Two plug-in cartridges connect a surge protector's varistor and gas tube to its base, each through an upper and a lower contact blade, which makes 800,000 blades a year. Measured forward from the cartridge's rear face and outward from its middle, spring jaws set for 1 mm grip the blade with 25 N each at 3.75 to 6.75 mm forward and 24.1 to 26.9 mm out, in a base slot that ends at 27 mm; the shell's slot is open from the rear to 15 mm forward. Inside, the blade sits on a carrier with a 2 mm pin at (10, 16.5), whose rear wall lies 2 to 3.5 mm forward and reaches 21.3 mm out, and a 7 mm wide copper tab is soldered on at 15.5 to 22.5 mm forward and 14 to 17.9 mm out, or a braid welded on; one 50 kA surge (8/20 µs, 34,000 A²s), the gas tube's limit, must pass.

A flat blank works either way up, so one blade serves the upper and lower ends of both cartridges. It is pierced and blanked from 1 mm brass, then tinned for contact and soldering. Brass is harder than copper and stands the jaws' rubbing better.

The contact end reaches 26.9 mm from the cartridge's middle, level with the outer edge of the jaws. Its nose projects 1.2 mm further back than the rest, passing outside the carrier's rear wall. That leaves room for a 1 mm corner chamfer as a lead-in to the slot, which ends before the jaws' flats begin, so they bear on full metal.

A 2.1 mm hole fits over the carrier's pin. The tail is 7.5 mm long and 4.4 mm wide, enough for the 7 mm solder tab.

The tail is also the smallest section, 4.4 mm². In copper the surge would add 0.0051 x 34,000 / 4.4² = 9 K. Brass has three to four times the resistance, so about 30 K, which is harmless.

CAD program (OpenSCAD, mm):

```openscad
// Plug blade. The cartridge's rear face is at y = -9, forward is -y, and z = 0 is its middle.

$fn = 96;

BLADE_T = 1;
GUIDE_Z = 26.9;
BLADE_Y = [-24, -12.7];
TAIL_Y = -31.5;
TAIL_Z = [13.5, 17.9];
NOSE_Y = -11.5;
NOSE_Z = 21.8;
BLADE_OUTLINE = [
    [BLADE_Y[1], TAIL_Z[0]], [BLADE_Y[1], NOSE_Z], [NOSE_Y, NOSE_Z],
    [NOSE_Y, GUIDE_Z - 1], [NOSE_Y - 1, GUIDE_Z],
    [BLADE_Y[0], GUIDE_Z], [BLADE_Y[0], TAIL_Z[1]],
    [TAIL_Y, TAIL_Z[1]], [TAIL_Y, TAIL_Z[0]]
];
PIN_D = 2;
BLADE_PIN = [-19, 16.5];

// Rounds the outer corners, then the inner ones
module round_corners(r) {
    offset(r = -r) offset(delta = r)
        offset(r = r) offset(delta = -r)
            children();
}

module flat() {
    difference() {
        round_corners(BLADE_T / 2) polygon(BLADE_OUTLINE);
        translate(BLADE_PIN) circle(PIN_D / 2 + 0.05);
    }
}

module blade() {
    rotate([90, 0, 90])
        linear_extrude(BLADE_T, center = true)
            flat();
}

blade();
```
